Deck of a panning camera head. Datum: pan axis at the deck's top; x backward, y to the right, in mm.

- Pan servo, body 11.8 × 23, passes down through the deck, centred at (0, −5.6). Its ears rest on top, with M2 screws at (0, −19.7) and (0, 8.5).
- Tilt servo stands on top from x = 7.0 to 18.8. Its lower ear, 11.8 × 1.6, points down 4.8 mm, centred at (12.9, −2.3). Two 2.5 × 0.9 cable ties strap it down at y = −14 and −5.4.
- Hinge supports: one M3 screw each from below at (−17, ±15.95).
- Between them swings the camera's foot, 20.1 wide, dipping 3 mm below the top ahead of x = −15.
- Two 1.3 mm-core leads are tied down near (20, 16).
- At stall: 29 N along x on the tilt servo, 11 mm up at y = 13.7; 30 N along x and 22 N upward on the right hinge support, 5.4 mm up; 25 N down at (−10.6, 9.3).
- Room: 35 mm radius. 3,000 a year.

A flat deck carries everything, so it is laser-cut from 3.2 mm acetal. At the loaded hinge screw, 30 N × 7 mm on a section 8.8 mm wide gives about 14 MPa.

The front is a fork with a 21.4 mm gap, which clears the swinging foot by 0.65 mm a side and leaves prongs 12 mm wide. The fork's root has 1.6 mm radii. The pan servo's window is 12.1 × 23.3, or 0.15 mm of room all round.

The tilt servo's ear drops into a closed slot, 11.9 × 1.65, whose ends take the 29 N and whose long sides take its twist. That fit and the Ø2.2 ear-screw holes are too fine for our laser, so they are milled and drilled in one set-up. The slot has round corner reliefs for the cutter and a bevelled mouth to guide the ear.

Openings beside the tilt servo pass its ties; the front pair run into the window, because the servos stand only 1.1 mm apart. Another at the rounded rear corner takes the tie that holds the leads down.

CAD program (build123d, mm):

```python
"""Pan bracket."""

import math
from build123d import *

WIRE_D = 1.3
THICK = 3.2
SERVO_L = 23
SERVO_W = 11.8
SERVO_MID = (SERVO_L - SERVO_W) / 2
EAR_T = 1.6
EAR_HOLES = 28.2
ANGLE_HOLE = 5.4
M3_CLEAR = 3.2
EAR_SCREW_CLEAR = 2.2
UPRIGHT_Y = 10.55  # inner face of a hinge support
LEAD_IN = 0.3
BRACKET_FRONT, BRACKET_REAR, BRACKET_W, BRACKET_R = -21.2, 23.4, 45.4, 12.7
FORK_W = 21.4
FORK_ROOT = -14.5
WINDOW_W, WINDOW_PLAY, SLOT_W, SLOT_R = 12.1, 0.15, 2.4, 0.5
EAR_SLOT = (SERVO_W + 0.1, EAR_T + 0.05)  # keys the tilt servo against the 29 N along x
HINGE_X = -17
TIE_T = 0.9
TIE_YS = (-14, -5.4)
TILT_SERVO_AT = (SERVO_W + TIE_T + 0.2, -1.5, SERVO_L - SERVO_W / 2)
RIM_TIE_ANGLE, RIM_W = 30, 2 * WIRE_D + 0.1  # on the right rear corner, where the leads are tied down
FOOT_SCREWS = [(HINGE_X, side * (UPRIGHT_Y + ANGLE_HOLE)) for side in (-1, 1)]
EAR_SCREWS = [(0, -SERVO_MID + side * EAR_HOLES / 2) for side in (-1, 1)]
EAR_SLOT_AT = (TILT_SERVO_AT[0], TILT_SERVO_AT[1] - EAR_T / 2)
RIM = Pos(BRACKET_REAR - BRACKET_R, BRACKET_W / 2 - BRACKET_R) * Rot(0, 0, RIM_TIE_ANGLE) * Pos(BRACKET_R - RIM_W / 2, 0)


def bracket_blank():
    """The pan bracket's outline with its windows, as the laser leaves it."""
    front, rear = TILT_SERVO_AT[0] - SERVO_W / 2, TILT_SERVO_AT[0] + SERVO_W / 2
    with BuildSketch() as blank:
        with Locations((BRACKET_FRONT, 0)):
            Rectangle(BRACKET_REAR - BRACKET_FRONT, BRACKET_W, align=(Align.MIN, Align.CENTER))
        fillet(blank.vertices().group_by(Axis.X)[-1], BRACKET_R)
        with Locations((FORK_ROOT, 0)):
            Rectangle(BRACKET_W, FORK_W, align=(Align.MAX, Align.CENTER), mode=Mode.SUBTRACT)
        fillet(blank.vertices().filter_by_position(Axis.X, FORK_ROOT - 1, FORK_ROOT + 1), THICK / 2)
        with Locations((0, -SERVO_MID)):  # window for a 23 x 12 micro servo
            Rectangle(WINDOW_W, SERVO_L + 2 * WINDOW_PLAY, mode=Mode.SUBTRACT)
        for y, end in zip(TIE_YS, (rear + TIE_T + WINDOW_PLAY, rear + SLOT_W)):  # ways for the servo's two ties
            with Locations((front, y), (end, y)):
                Rectangle(SLOT_W, THICK, align=(Align.MAX, Align.CENTER), mode=Mode.SUBTRACT)
        with Locations(RIM * Pos(-RIM_W / 2, 0)):  # way for the rim tie
            Rectangle(SLOT_W, THICK, align=(Align.MAX, Align.CENTER), mode=Mode.SUBTRACT)
        with Locations(*FOOT_SCREWS):
            Circle(M3_CLEAR / 2, mode=Mode.SUBTRACT)
    return blank.sketch


def ear_slot_reliefs():
    """From the slot's middle, the centres of the round reliefs that clear its four corners."""
    x, y = (size / 2 - SLOT_R * math.cos(math.radians(45)) + 0.02 for size in EAR_SLOT)
    return [(x, y), (-x, y), (-x, -y), (x, -y)]


with BuildPart() as bracket:
    extrude(bracket_blank(), amount=-THICK)
    with Locations(*EAR_SCREWS):
        Hole(EAR_SCREW_CLEAR / 2)
    with BuildSketch(), Locations(EAR_SLOT_AT):  # closed slot for the tilt servo's lower ear
        Rectangle(*EAR_SLOT)
        with Locations(*ear_slot_reliefs()):
            Circle(SLOT_R)
    extrude(amount=-THICK, mode=Mode.SUBTRACT)
    with BuildSketch(), Locations(EAR_SLOT_AT):
        SlotOverall(EAR_SLOT[0] - 2 * SLOT_R, EAR_SLOT[1] + 2 * LEAD_IN)
    extrude(amount=-3 * LEAD_IN, taper=45, mode=Mode.SUBTRACT)

result = bracket.part
```
